This block joins a spraying drone's frame at a rear corner and carries a folding arm. Datum: machine centre at arm height, x rearward, y sideways.

- Side rail: 30 x 60 x 1.5 mm box, centreline y = 170, ending at x = 258.
- Cross member: same box, centreline x = 300, ending at y = 128. An upright M4 bolt runs right through it at (296, 110) and must stay clear.
- Arm hinge: flat seat centred at (288, 206), facing 30.5° from y toward x. Four M6 screws on a 43 mm circle, turned 10° from the diagonals, the opposite way on the other side of the machine.
- Landing leg below: two upright M6 bolts at (274, 164) and (294, 147).
- A cable and a hose pass from rail to arm; power leads enter from the rear at y = 165, some for this arm and some for the rail.
- Load: 360 N upward, 754 mm out from the hinge seat.
- One version must serve left and right; 800 a year. Wet with fertiliser.

The arm puts 360 x 0.754 = 271 N m into the hinge seat, and the load must reach two thin tubes without welding. I slice the block from a 6061-T6 extrusion, since nearly all its shape lies in one plan, and 800 a year repay a die.

Two hollow tongues enter the tubes, 50 mm into the rail and 70 mm into the cross member. The height of 56.7 mm leaves 0.3 mm in the 57 mm bore. Walls 6 mm thick take M4 and M5 threads on both sides of each tube.

The hinge seat is 11 mm thick, as its worst screw pulls about 3 kN. It has eight holes, two sets turned opposite ways, so one block fits both sides. Only about 1.5 mm remains between neighbouring holes, which is the price of that.

A 24 x 40 mm window admits the rear leads and leaves flanges of 8 mm above and below for the bending. The block is anodised.

The part in CadQuery (millimetres):

```python
"""Rear corner."""

import math
import cadquery as cq

MOTOR_X = 670.5
MOTOR_Y = 855.5
ARM_SPLAY = 30.5  # from the y axis
ARM_L = 720  # from the hinge's split to the rotor axis
REAR_ROLL = -10
CLEAR = {2.5: 2.9, 3: 3.4, 4: 4.5, 5: 5.5, 6: 6.6, 8: 9}
PITCH = {2.5: 0.45, 3: 0.5, 4: 0.7, 5: 0.8, 6: 1, 8: 1.25}
BOX_W = 30
BOX_T = 1.5
RAIL_L, RAIL_Y = 516, 170
CROSS_L, CROSS_X = 256, 300
RAIL_SCREWS_X, SCREW_ROW = (218, 234, 250), 13
INNER_SCREWS_X, CROSS_SCREWS_Y, WIDE_ROW = (215, 227, 239), (68, 94, 120), 21
CORNER_H, TONGUE_PLAY, TONGUE_LEAD = 56.7, 0.3, 1.5
RAIL_TONGUE_X, CROSS_TONGUE_Y = 208, 58
CORNER_WALL, TONGUE_WALL, TAPPED_WALL, HINGE_WALL = 6, 3, 6, 11
CORNER_FACE_W = 30
WAY_D = 24
WAY_DEPTH = 42
SIDE_WAY_Y, SIDE_WAY_H, SIDE_WAY_R, SIDE_WAY_X = 165.5, 40, 8.5, 262
SOCKET_AT, SOCKET_BOLT = (294, 167), (-15, 13)
SKID_LEAN = 11.5
SKID_SPLAY = 10
ROOT_L = 34
ROOT_BOLT_R = 21.5
Z = cq.Vector(0, 0, 1)
BOTH = (-1, 1)


def sin(a):
    return math.sin(math.radians(a))


def cos(a):
    return math.cos(math.radians(a))


def tan(a):
    return math.tan(math.radians(a))


OUTWARD = cq.Vector(sin(ARM_SPLAY), cos(ARM_SPLAY), 0)
ACROSS = Z.cross(OUTWARD)
CORNER_FACE = cq.Vector(MOTOR_X, MOTOR_Y, 0) - OUTWARD * (ARM_L + ROOT_L)
LEG_OUT = cq.Vector(sin(SKID_SPLAY), cos(SKID_SPLAY) * sin(SKID_LEAN), 0).normalized()
SOCKET_PORTS = [cq.Vector(*SOCKET_AT, 0) + LEG_OUT * SOCKET_BOLT[0] + Z.cross(LEG_OUT) * (s * SOCKET_BOLT[1]) for s in BOTH]


def corner_block():
    """The extruded plan of a corner: a hollow tongue for the rail, one for the cross member, the hinge's face on a closed cell, and a solid core in line with the rail."""
    rail_end, rail_in, rail_out = RAIL_L / 2, RAIL_Y - BOX_W / 2, RAIL_Y + BOX_W / 2
    cross_end, cross_in, cross_out = CROSS_L / 2, CROSS_X - BOX_W / 2, CROSS_X + BOX_W / 2
    y0, y1 = rail_in + BOX_T + TONGUE_PLAY, rail_out - BOX_T
    x0, x1 = cross_in + BOX_T + TONGUE_PLAY, cross_out - BOX_T

    def on_face(x, behind=0):
        p = CORNER_FACE - OUTWARD * behind
        return x, p.y - (x - p.x) * tan(ARM_SPLAY)

    tip, cell = CORNER_FACE + ACROSS * CORNER_FACE_W, on_face(rail_end + CORNER_WALL, HINGE_WALL)
    core, wall, lead = SIDE_WAY_Y - WAY_D / 2 - 3, TAPPED_WALL, TONGUE_LEAD
    mouth = RAIL_TONGUE_X - 5  # opens the tongue for the leads and the hose

    block = (
        cq.Workplane("XY")
        .polyline([
            (RAIL_TONGUE_X, y0 + lead), (RAIL_TONGUE_X + 5, y0), (rail_end, y0), (rail_end, rail_in),
            (cross_in, cross_end), (x0, cross_end), (x0, CROSS_TONGUE_Y + 4),
            (x0 + lead, CROSS_TONGUE_Y), (x1 - lead, CROSS_TONGUE_Y), (x1, CROSS_TONGUE_Y + 4),
            (x1, cross_end), (cross_out, cross_end), on_face(cross_out), (tip.x, tip.y),
            (rail_end, tip.y - (tip.x - rail_end) / tan(ARM_SPLAY)), (rail_end, y1),
            (RAIL_TONGUE_X + 5, y1), (RAIL_TONGUE_X, y1 - lead),
        ])
        .close()
        .extrude(CORNER_H / 2, both=True)
    )
    for void in (
        [(mouth, y0 + wall), (SIDE_WAY_X + 3, y0 + wall), (SIDE_WAY_X + 3, y1 - wall), (mouth, y1 - wall)],
        [(x0 + wall, CROSS_TONGUE_Y + TONGUE_WALL), (x1 - wall, CROSS_TONGUE_Y + TONGUE_WALL), (x1 - wall, core), (x0 + wall, core)],
        [(cell[0], y1), (cell[0] + (cell[1] - y1) / tan(ARM_SPLAY), y1), cell],
    ):
        block = block.cut(
            cq.Workplane("XY").polyline(void).close().extrude(CORNER_H, both=True).edges("|Z").fillet(2)
        )

    # screw ports for the skid socket
    ports = cq.Workplane("XY").pushPoints([(p.x, p.y) for p in SOCKET_PORTS])
    block = block.union(ports.circle(6.5).extrude(CORNER_H / 2, both=True))
    block = block.cut(ports.circle(CLEAR[6] / 2).extrude(CORNER_H, both=True))

    block = block.faces("<X").edges("|Y").chamfer(lead)
    return block.faces("<Y").edges("|X").chamfer(lead)


def side_way():
    """The window for leads, across x."""
    return (
        cq.Workplane("YZ", origin=(CROSS_X + BOX_W / 2, SIDE_WAY_Y, 0))
        .rect(WAY_D, SIDE_WAY_H)
        .extrude(SIDE_WAY_X - CROSS_X - BOX_W / 2)
        .edges("|X")
        .fillet(SIDE_WAY_R)
    )


def corner_holes(roll):
    """Screws go into both walls of each tongue. Two sets of hinge holes, so that the block serves left and right."""
    half = BOX_W / 2 - BOX_T
    hinge = cq.Workplane(cq.Plane(origin=CORNER_FACE, xDir=ACROSS, normal=OUTWARD))
    holes = [hinge.circle(WAY_D / 2).extrude(-WAY_DEPTH)]

    holes.append(
        cq.Workplane("XZ", origin=(0, RAIL_Y + half, 0))
        .pushPoints([(x, r * SCREW_ROW) for x in RAIL_SCREWS_X for r in BOTH])
        .circle(4 / 2)
        .extrude(TAPPED_WALL)
    )
    holes.append(
        cq.Workplane("XZ", origin=(0, RAIL_Y - half + TONGUE_PLAY, 0))
        .pushPoints([(x, r * WIDE_ROW) for x in INNER_SCREWS_X for r in BOTH])
        .circle(5 / 2)
        .extrude(-TAPPED_WALL)
    )
    for f, x in ((1, half), (-1, TONGUE_PLAY - half)):
        holes.append(
            cq.Workplane("YZ", origin=(CROSS_X + x, 0, 0))
            .pushPoints([(y, r * WIDE_ROW) for y in CROSS_SCREWS_Y for r in BOTH])
            .circle(5 / 2)
            .extrude(-f * TAPPED_WALL)
        )

    angles = [45 + 90 * k + s * roll for k in range(4) for s in BOTH]
    bolts = hinge.pushPoints([(ROOT_BOLT_R * cos(a), ROOT_BOLT_R * sin(a)) for a in angles])
    holes.append(bolts.circle(6 / 2).extrude(-(HINGE_WALL + 2)))
    holes.append(bolts.circle((6 - PITCH[6]) / 2).extrude(-(HINGE_WALL + 4)))
    return holes


roll = REAR_ROLL

part = corner_block().cut(side_way())
for hole in corner_holes(roll):
    part = part.cut(hole)

result = part
```
